- Fixed lower half of a friction swivel that lets a microphone arm turn on its mount.
- Datum: centre of the post's top face, z upwards.
- Below: a post about 19 mm in diameter with flats about 15 mm apart in x. Two pins, 3 mm in diameter and 1.7 mm high, stand at (1.5, ±6). A rib on the post's +x side reaches x = 11 at the top and 11.6 mm 3 mm lower; stay clear of it.
- Above: a friction washer, 20 mm outside and 11.3 mm inside, pressed down with 186 N. The turning head's rim bears on it from 17.7 mm diameter outwards.
- Through the washer hangs the head's hub, 11 mm in diameter, to 2.5 mm below the washer. A 6.1 mm pilot goes on 4.2 mm further and must enter the post.
- Torque to hold: 0.5 N m.
- Yearly need: 20,000.

A shallow cup does this job: a floor that sits on the post and a rim that carries the washer. It is moulded in PC-ABS with a straight pull, and the core forms the holes.

The rim stands 5.3 mm above the post. That leaves 0.8 mm between the hub and the 2 mm floor, and lets the pilot reach 1.4 mm into the post. The rim is 20.5 mm outside and 17.3 mm inside, so it supports the washer wherever the head presses. The pressure there is about 186 / 68 = 2.7 MPa, low enough to limit creep.

The outside widens downwards to 23.5 mm. Two 3.2 mm holes take the pins. They lie 6.2 mm from the axis, so 0.5 N m puts 40 N on each, about 8 MPa on the hole's wall. The pilot's hole is 6.4 mm.

A small lug of three ribs hangs outside the post's rib.

The model, in FreeCAD:

```python
"""Swivel base."""

import FreeCAD as App
import Part
from FreeCAD import Vector

WALL = 2
CONE_D = 23.5
CONE_H = 5.3
WAIST_D = 20.5
RIM_R = 0.7
LUG_X, LUG_D, LUG_DROP, LUG_PITCH = 12.6, 1.8, 3, 1.4
KEY_D = 3
KEYS = [(1.5, 6), (1.5, -6)]
PILOT_BORE = 6.4
PLAY = 0.2


def turned(outside):
    """A round piece from its outside (diameter, z)."""
    points = [(0, outside[0][1]), *[(d / 2, z) for d, z in outside], (0, outside[-1][1])]
    outline = Part.makePolygon([Vector(x, 0, z) for x, z in points + points[:1]])
    return Part.Face(outline).revolve(Vector(0, 0, 0), Vector(0, 0, 1), 360)


cone = turned([(CONE_D - RIM_R, 0), (CONE_D, RIM_R), (WAIST_D, CONE_H)])
cone = cone.makeFillet(RIM_R, [e for e in cone.Edges if e.BoundBox.ZMax < RIM_R / 2])

# ribbed lug outside the post's rib, joined to the cone by a gusset
lug = turned([(LUG_D - 0.8, -LUG_DROP), (LUG_D - 0.1, 0.5 - LUG_DROP), (LUG_D, RIM_R), (LUG_D - 0.9, 2 * RIM_R)])
for y in (-LUG_PITCH, 0, LUG_PITCH):
    cone = cone.fuse(lug.translated(Vector(LUG_X, y, 0)))

gusset = Part.makeBox(LUG_D, 2 * LUG_D, 1.5 * RIM_R, Vector(LUG_X - LUG_D, -LUG_D, 0.1))
cone = cone.fuse(gusset)

cone = cone.cut(turned([(WAIST_D - 3.4, WALL), (WAIST_D - 3.2, CONE_H)]))

holes = [Part.makeCylinder(PILOT_BORE / 2, 2 * CONE_H, Vector(0, 0, -CONE_H))]
for x, y in KEYS:
    holes.append(Part.makeCylinder((KEY_D + PLAY) / 2, 2 * CONE_H, Vector(x, y, -CONE_H)))

result = cone.cut(holes).removeSplitter()
Part.show(result)
```
